- Job: closes the gearing of a spindle actuator against dust and splashes (IP54, 45 °C). It carries no torque.
- Datum: output axis, y up, z forward from the rear seam.
- Rear neighbour: a housing 47.2 mm wide, top at y 23.6, underside bowed to R75 and y −26. Its 4.5 mm spigot enters here, its face 1.9 mm under the skin, with a 1.2 mm O-ring lying 1 to 2.7 mm from the seam.
- Inside: a metal flange 41.5 mm wide, top at y 20.7, lowest point y −23.1, ending at z 75. A 1.2 mm O-ring lies round its front edge. A 39.2 mm square pad stands on it up to z 76.58.
- On the pad: a plate 41.1 mm wide, z 76.58 to 80, with a lug 35 mm wide leaving upward.
- Both metal pieces are screwed together and must hold this housing without squeezing it.
- 2,000 a year.

The piece is a long closed skin with no load, needed 2,000 times a year, so I mould it in PA6-GF30. It is a tube with 1.8 mm walls. The outside tapers by 0.75° a side toward the front, and the core draws out to the rear.

At the front a 1.48 mm ledge turns inward between flange and plate. Its window is 39.5 mm square, so the pad passes with 0.15 mm a side and the metal parts can meet each other. The ledge also shuts the O-ring's groove.

The ledge is thinner than the pad is high. At the pad's own 1.58 mm, a ledge moulded 0.05 mm over size would be squeezed and hold the metal faces apart. At 1.48 ± 0.05 mm it leaves the housing 0.05 to 0.15 mm of play. The play lies at the ledge's front face: the floor of the recess is at z 76.48, and so is the floor of the notch behind the plate's lug.

In front of it a recess takes the plate with 0.2 mm all round, and a 35.4 mm notch in the top wall lets the lug out.

At the rear rim the O-ring's bed lies 1 mm under the skin. That leaves 0.9 mm for the 1.2 mm cord, a squeeze of 25 %. An 18° lead-in, 1 mm long, keeps the rim from shearing the ring.

The part in build123d (millimetres):

```python
"""Front housing. Stations count from the actuator's rear face; the rear seam, z 0 of this part, is station 53."""

import math
from build123d import *

HALF = 24  # half the skin's width at its widest section, station 16
BELLY, BELLY_R = 26.4, 75  # bowed underside: depth below the axis, radius
BACK = 24
EDGE_R, END_BREAK = 2.5, 0.3
COVER_SEAM = 16
MID_SEAM = 53
FRONT = 133
COVER_DRAFT, MID_DRAFT, FRONT_DRAFT, CORE_DRAFT = 1, 0.6, 0.75, 0.6
SEAM_GAP = 0.25
WALL = 1.8
LIP, GLAND_L = 1, 1.7
LEAD_IN, LEAD_ANGLE, LEAD_R = 1, 18, 1  # ISO 3601-2 lead-in on rim and spigot: deeper than the squeeze, and rounded into the seat
RING_STOP = 1
REBATE = RING_STOP + GLAND_L - SEAM_GAP
GLAND_R = 3.3
INNER_R, FLOOR_R = 1.8, 0.6
BREAK = 0.3
TIE = 16.4
FLANGE_R = 2.5
PAD_W, PAD_PLAY = 39.2, 0.3  # the face that the torque plate is screwed to, standing through the housing's ledge
PLATE_T, PAD_H, PLATE_PLAY = 3.42, 1.58, 0.2
LEDGE_T = 1.48  # +-0.05; thinner than the pad is high, so that flange and plate never squeeze it
LUG_W = 35
PLATE_AT = FRONT - PLATE_T
LEDGE_AT = PLATE_AT - PAD_H
RECESS_AT = LEDGE_AT + LEDGE_T  # floor of the plate's recess and of the lug's notch


def slope(degrees):
    return math.tan(math.radians(degrees))


def skin(station):
    """How far the draft has drawn the skin in from its widest section."""
    if station < COVER_SEAM:
        return (COVER_SEAM - station) * slope(COVER_DRAFT)
    return (min(station, MID_SEAM) - COVER_SEAM) * slope(MID_DRAFT) + max(station - MID_SEAM, 0) * slope(FRONT_DRAFT)


def outline(inset, top, radius=EDGE_R, square_top=False):
    """The housing's section: flat flanks and top over a bowed underside."""
    half, bow = HALF - inset, BELLY_R - inset
    foot = BELLY_R - BELLY - math.sqrt(bow**2 - half**2)
    with BuildSketch() as section:
        with BuildLine():
            Polyline((-half, foot), (-half, top - inset), (half, top - inset), (half, foot))
            ThreePointArc((half, foot), (0, inset - BELLY), (-half, foot))
        make_face()
        fillet(section.vertices().sort_by(Axis.Y)[: 2 if square_top else 4], radius)
    return section.sketch


def sleeve(sections, top, origin=0, radius=EDGE_R, square_top=False, mode=Mode.ADD):
    """A drafted length of housing through (station, inset) sections."""
    loft([Pos(0, 0, at - origin) * outline(inset, top, radius, square_top) for at, inset in sections], ruled=True, mode=mode)


def hollow(sections, top, origin=0, floor_r=FLOOR_R, radius=INNER_R):
    """A drafted room from its mouth to its floor, which meets the walls in a radius."""
    with BuildPart() as room:
        sleeve(sections, top, origin, radius)
        fillet(room.faces().sort_by(Axis.Z)[-1 if sections[-1][0] > sections[0][0] else 0].edges(), floor_r)
    return room.part


def under_skin(depth, *stations):
    return [(at, skin(at) + depth) for at in stations]


def led_in(sections, top, origin, radius):
    """A seat and its lead-in through three sections, rounded where the two meet."""
    crease = sections[1][0] - origin
    with BuildPart() as seat:
        sleeve(sections, top, origin, radius)
        fillet(seat.edges().filter_by_position(Axis.Z, crease - 0.01, crease + 0.01), LEAD_R)
    return seat.part


def rebate(rim, way, top, origin=0):
    """The O-ring's seat inside a rim, with its lead-in; way points into the piece."""
    sections = under_skin(LIP - LEAD_IN * slope(LEAD_ANGLE), rim) + under_skin(LIP, rim + way * LEAD_IN, rim + way * REBATE)
    add(led_in(sections, top, origin, GLAND_R), mode=Mode.SUBTRACT)


def flange_pad(play=0):
    """The flange's front face; its corners are struck about the screws."""
    with BuildSketch() as pad:
        RectangleRounded(PAD_W + play, PAD_W + play, (PAD_W + play) / 2 - TIE)
    return pad.sketch


o = MID_SEAM
window = Pos(0, 0, LEDGE_AT - o) * flange_pad(PAD_PLAY)
with BuildPart() as housing:
    sleeve(under_skin(0, o + SEAM_GAP, FRONT - END_BREAK) + under_skin(END_BREAK, FRONT), BACK, o)
    add(hollow(under_skin(WALL, o, LEDGE_AT), BACK, o, BREAK, FLANGE_R), mode=Mode.SUBTRACT)
    rebate(o + SEAM_GAP, 1, BACK, o)
    # Recess and notch for the torque plate
    mouth, lean = skin(FRONT) + WALL, (FRONT - RECESS_AT) * slope(CORE_DRAFT)
    sleeve([(RECESS_AT, mouth), (FRONT, mouth - lean)], BACK, o, mode=Mode.SUBTRACT)
    with BuildSketch(Plane.XY.offset(RECESS_AT - o)), Locations((0, BACK)):
        Rectangle(LUG_W + 2 * PLATE_PLAY, 10)
    with BuildSketch(Plane.XY.offset(FRONT - o)), Locations((0, BACK)):
        Rectangle(LUG_W + 2 * PLATE_PLAY + 2 * lean, 10)
    loft(ruled=True, mode=Mode.SUBTRACT)
    # The window leaves a ledge, captive between flange and plate, that shuts the O-ring's gland
    extrude(window, LEDGE_T, mode=Mode.SUBTRACT)

result = housing.part
```
